Please design the lower half of a two-blade folding propeller's hub, for a motor that turns anticlockwise seen from above. Heights are from the motor's top face.

The motor carries a 9.8 mm post with three lugs at 120°, each 3.8 mm wide, reaching 6.3 mm, from 5.3 to 6.9 mm high. The hub drops over them, turns 60° and is pushed up against them by 15 N. Below, the post's base rises to 2.3 mm; leave 0.5 mm of downward travel. Motors of the other hand have lugs 2.8 mm wide reaching 7 mm, and must be refused.

The blades pivot at radius 12.5 on rivets with a 3 mm shoulder and a 2 mm tail, clenched underneath to 3.2 mm across and 0.6 mm high. The blades' eyes, 7.6 mm across, lie between 5.3 mm and a cap at 8.4 mm, whose 14.6 mm spigot reaches down to 7.9 mm. At 9,000 rpm each pulls outward with about 165 N, shared with the cap. Torque is 0.08 N m, and the motor also brakes. Need: 200,000 a year.

Three jobs meet here: lock on, drive, and hold two blades. PA6-GF30, injection moulded, does them in one piece.

The base is a 22 mm disc, 2.35 mm thick, with an ear of 4.4 mm radius at each blade. Half the blade pull, 83 N, over some 14 mm² beside the rivet hole is about 6 MPa. Shallow wells underneath sink the clenched rivet tails.

The keyhole's slots are 4.2 mm wide and reach 6.5 mm. The right lugs pass; the other hand's 7 mm lugs don't.

After the twist, each lug meets a 1.6 mm block that takes the drive. Behind it stands a 0.5 mm step with a square face, so braking can't unscrew the propeller. The underside is at 2.95 mm, which leaves room to press the hub down over that step.

A ring 17 mm across outside rises to the cap, backs the blocks and stays inside the blades' eyes.

The part in FreeCAD (millimetres):

```python
"""Hub anticlockwise. The motor's top face is at z = 15."""

import math
import FreeCAD as App
import Part
from FreeCAD import Vector

SIDES = (1, -1)  # the two blade pivots
POST_D = 9.8
POST_BORE = 7.6
LUG_T = 1.6
LUG_ANGLES = (90, 210, 330)
BAYONET_TURN = 60
LUGS = {True: (2.8, 7), False: (3.8, 6.3)}  # width and reach, clockwise and anticlockwise: neither passes the other's keyhole
HUB_Z = (17.95, 20.3)
CAP_Z = 23.4
TOWER = (14.6, 17)
PIVOT_R = 12.5
PIVOT_EAR_R = 4.4
RIVET_TAIL = 2
RIVET_WELL = (3.8, 0.7)
DETENT_H = 0.5

Z_AXIS = Vector(0, 0, 1)


def tan(a):
    return math.tan(math.radians(a))


def outline(x, y, r, z):
    """A closed wire round a centred oblong of half sizes x and y, with corner radius r."""
    arcs = []
    for k, (sx, sy) in enumerate([(1, 1), (-1, 1), (-1, -1), (1, -1)]):
        circle = Part.Circle(Vector(sx * (x - r), sy * (y - r), z), Z_AXIS, r)
        arcs.append(Part.ArcOfCircle(circle, math.radians(90 * k), math.radians(90 * k + 90)))
    edges = []
    for arc, following in zip(arcs, [*arcs[1:], arcs[0]]):
        edges.append(arc.toShape())
        edges.append(Part.LineSegment(arc.EndPoint, following.StartPoint).toShape())
    return Part.Wire(edges)


def oblong(x0, x1, y0, y1, z):
    return [Vector(x0, y0, z), Vector(x1, y0, z), Vector(x1, y1, z), Vector(x0, y1, z)]


def prism(points, along, turn=0):
    """The closed outline extruded along a vector, then turned about the hub's axis."""
    solid = Part.Face(Part.makePolygon([*points, points[0]])).extrude(along)
    return solid.rotated(Vector(0, 0, 0), Z_AXIS, turn)


def peg(x, y, z0, z1, d, draft=0.0):
    """A boss, pin or hole of diameter d at z0 that narrows toward z1 by the draft angle."""
    length = z1 - z0
    if draft:
        return Part.makeCone(d / 2, d / 2 - length * tan(draft), length, Vector(x, y, z0))
    return Part.makeCylinder(d / 2, length, Vector(x, y, z0))


def lug_star(width, reach, z0, z1, turn=0):
    """The bayonet's three lugs, or the slots that pass them."""
    points = oblong(POST_BORE / 2 + 0.4, reach + 1, -width / 2, width / 2, z0)
    return [prism(points, Vector(0, 0, z1 - z0), a + turn).common(peg(0, 0, z0, z1, 2 * reach)) for a in LUG_ANGLES]


def hub_plate(d, z0, z1):
    """A disc with an ear at each blade pivot; the ears' holes are drilled, so that no weld line crosses them."""
    x, y, r = PIVOT_R + PIVOT_EAR_R, PIVOT_EAR_R, PIVOT_EAR_R - 0.05
    by = (z1 - z0) * tan(1)
    ears = Part.makeLoft([outline(x, y, r, z0), outline(x - by, y - by, r - by, z1)], True, True)
    return peg(0, 0, z0, z1, d, 1).fuse(ears).removeSplitter()


def rivet_wells():
    return [peg(k * PIVOT_R, 0, HUB_Z[0] - 1, HUB_Z[0] + RIVET_WELL[1], RIVET_WELL[0]) for k in SIDES]


clockwise = False

(low, floor), (width, reach), (inner, outer), way = HUB_Z, LUGS[clockwise], TOWER, 1 if clockwise else -1
edge = width / 2
detent = [
    Vector(3, way * (edge + 0.25), floor - 0.1),
    Vector(3, way * (edge + 0.25), floor + DETENT_H),
    Vector(3, way * (edge + 0.9), floor + DETENT_H),
    Vector(3, way * (edge + 1.9), floor - 0.1),
]
lug = oblong(3, inner / 2 + 0.1, -way * edge, -way * (edge + 1.6), floor)

tower = Part.makeCone(outer / 2, outer / 2 - 0.05, CAP_Z - floor, Vector(0, 0, floor)).cut(
    Part.makeCone(inner / 2, inner / 2 + 0.05, CAP_Z - floor, Vector(0, 0, floor))
)
features = [tower]
for a in LUG_ANGLES:
    features.append(prism(lug, Vector(0, 0, LUG_T), a))
    features.append(prism(detent, Vector(inner / 2 + 0.1 - 3, 0, 0), a))
part = hub_plate(22, low, floor).multiFuse(features).removeSplitter()

keyhole = [peg(0, 0, low - 1, CAP_Z, POST_D + 0.4), *lug_star(width + 0.4, reach + 0.2, low - 1, CAP_Z, BAYONET_TURN)]
rivet_holes = [peg(k * PIVOT_R, 0, low, floor, RIVET_TAIL + 0.1) for k in SIDES]
for tool in [*keyhole, *rivet_holes, *rivet_wells()]:
    part = part.cut(tool)

result = part.removeSplitter()
Part.show(result)
```
